Design the sliding catch that holds a fuse base on a 35 mm rail. Distances are below the fuse axis and behind the rail's face. The rail's lower lip is 1 mm thick, with its edge at 17.5 mm. The base is hung on the upper lip by a fixed hook and swung on, so the lower lip must move the catch aside; afterwards the base may not rattle. A coil spring, 4 mm across, presses the catch upward with 4 N at its upper stop and 11 N after 2.7 mm of travel. Fitted, it is 6 mm long, from 18.5 to 24.5 mm down, and the housing holds its lower end. The housing gives the catch up to 19.4 mm of width and ends 30 mm down, where a screwdriver must reach it. Nothing may lie over 5.5 mm behind the face, and between 25 and 28 mm down a terminal takes the first 3.8 mm of that. One goes in each of 200,000 bases a year.

PA6 V0 slides in the housing without grease, and a single moulding can hold ramp, guide, spring bed and handle.

The nose is 12 mm wide. A ramp on its back lets the lip push it down as the base goes on. Its holding face is a wedge: the gap to the rail's face narrows from 1.4 mm at the tip to 0.7 mm at the root. The 1 mm lip therefore stops the catch about 0.9 mm short of its upper stop, and the spring keeps taking up the play.

Wings 19 mm wide guide it and stop it both ways. The spring lies in a bed between them, held on three sides. Pulling the catch 2.2 mm from its stop clears the lip.

Past the terminal only a thin tail fits: 1.4 mm thick, from 4.0 to 5.4 mm behind the face. Below the housing it thickens to 2.8 mm round an eye of 6.5 x 2.5 mm for the screwdriver.

The part in CadQuery (millimetres):

```python
"""Rail latch."""

import cadquery as cq

DRAFT = 0.5
PLAY = 0.1
FIT = 0.2
RECESS = 35.5
FOOT = 5.5
END = 30
LATCH_W, LATCH_TIP, LATCH_ROOT, LATCH_SLOTS, LATCH_TRAVEL, LATCH_END = 12, 15.3, 17.5, (1.4, 0.7), 2.7, 37.7
LATCH_BACK, TAIL_T, WING_X, WING_TOP, WING_H, EYE_W, EYE_H, EYE_RIM = -4, 1.4, 9.5, 19.2, 2.5, 6.5, 2.5, 2.2
SPRING_D = 4
SPRING_L = 6
SPRING_SEAT = WING_TOP + WING_H + LATCH_TRAVEL + PLAY
SIDE = "ZY"  # side view: depth, height; it extrudes to the left
UPWARD = (True, False)

tip, front, tail, eye = -LATCH_SLOTS[0], -LATCH_SLOTS[1], LATCH_BACK - TAIL_T, -END - FIT

# the rail's lip cams it down over the ramp; then the wedge bears on the lip, short of the stop
latch = (
    cq.Workplane(SIDE)
    .polyline([
        (front, -LATCH_ROOT), (tip, -LATCH_TIP), (tip - 0.5, -LATCH_TIP), (tail, -RECESS / 2 - 0.5), (tail, -LATCH_END),
        (LATCH_BACK + TAIL_T, -LATCH_END), (LATCH_BACK + TAIL_T, eye - 1), (LATCH_BACK, eye), (LATCH_BACK, -WING_TOP - WING_H),
        (front, -WING_TOP - WING_H),
    ])
    .close()
    .extrude(LATCH_W / 2, both=True)
    .edges("|Z").edges("<Y").fillet(EYE_RIM)
)

# wings: the guide, and the stop both ways
wings = (
    cq.Workplane("XY", origin=(0, 0, LATCH_BACK))
    .moveTo(0, -WING_TOP - WING_H)
    .rect(2 * WING_X, WING_H, centered=UPWARD)
    .extrude(front - LATCH_BACK, taper=DRAFT)
)

# rim of the spring's bed
rim = (
    cq.Workplane("XY", origin=(0, 0, front))
    .moveTo(0, -WING_TOP - WING_H)
    .rect(SPRING_D + 2.6, WING_TOP + WING_H - LATCH_ROOT, centered=UPWARD)
    .extrude(-front - PLAY)
)

# the bed holds it on three sides
bed = (
    cq.Workplane("XY", origin=(0, 0, LATCH_BACK))
    .moveTo(0, -SPRING_SEAT)
    .rect(SPRING_D + FIT, SPRING_L, centered=UPWARD)
    .extrude(SPRING_D + FIT, taper=-DRAFT)
)

# eye for a screwdriver
eye_hole = cq.Workplane("XY", origin=(0, -LATCH_END + EYE_RIM + EYE_H / 2, 0)).box(EYE_W, EYE_H, 2 * FOOT + 1)

result = latch.union(wings).union(rim).cut(bed).cut(eye_hole)
```
